- Adapter between a swivel caster and the narrow arm that carries it, on a robot for smooth indoor floors.
- Datum: the caster's swivel axis. Its top plate is 47 x 47 x 2 mm, held by M4 x 8 screws from below, 35 mm square.
- The arm lies on top. It is 24 mm wide with its centre line 12 mm inboard, and 23 mm deep. Two M6 x 30 screws come down through it, 16 mm apart along the arm.
- No screw may reach the caster's plate or the arm.
- Load: up to 150 N upward from the floor, at a wheel that trails 16 mm in any direction.
- Clearance to the chassis around it: 2.5 mm beyond the caster's plate.
- 2,000 a year.

Two screw patterns must meet in one thin layer, so the pad is a tapped plate. It is 47 mm square like the caster's own plate, which keeps it inside the gap to the chassis.

The thickness comes from the screws. The M6 x 30 leaves 7 mm below the 23 mm arm. At 8 mm, the pad takes all of it as thread and the tip stays 1 mm short of the caster. The M4 screws enter 6 mm from the other side and stop 2 mm below the arm.

With the wheel trailing outward, the load acts 28 mm from the M6 screws: 150 N x 28 mm = 4.2 N m. Across the 35 mm left beside those holes that is 11 MPa, so strength does not choose the grade. It is laser-cut from S355 plate, drilled and tapped in a jig, tumbled and zinc-plated.

CAD program (CadQuery, mm):

```python
"""Caster pad. It joins a front caster to the nose of its link."""

import cadquery as cq

SIDES = (1, -1)


def mirrored(*points):
    """Each point and its twin on the other side."""
    return [(side * p[0], *p[1:]) for p in points for side in SIDES]


LINK_X = 118
CAP_T = 8
CASTERS = mirrored((130, -145), (118, 150))
CASTER_PLATE = 47
CASTER_HOLES = 35
FRONT_CASTER = CASTERS[0]
NOSE_SCREWS = [(0, FRONT_CASTER[1] + y) for y in (8, -8)]

pad = (
    cq.Workplane("XY")
    .box(CASTER_PLATE, CASTER_PLATE, CAP_T, centered=(True, True, False))
    .edges("|Z")
    .fillet(4)
    .faces(">Z")
    .workplane(origin=(0, 0, CAP_T))
    .rarray(CASTER_HOLES, CASTER_HOLES, 2, 2)
    .hole(4)  # M4
    .faces(">Z")
    .workplane(origin=(0, 0, CAP_T))
    .pushPoints([(LINK_X - FRONT_CASTER[0], y - FRONT_CASTER[1]) for _, y in NOSE_SCREWS])
    .hole(6)  # M6
)

result = pad
```
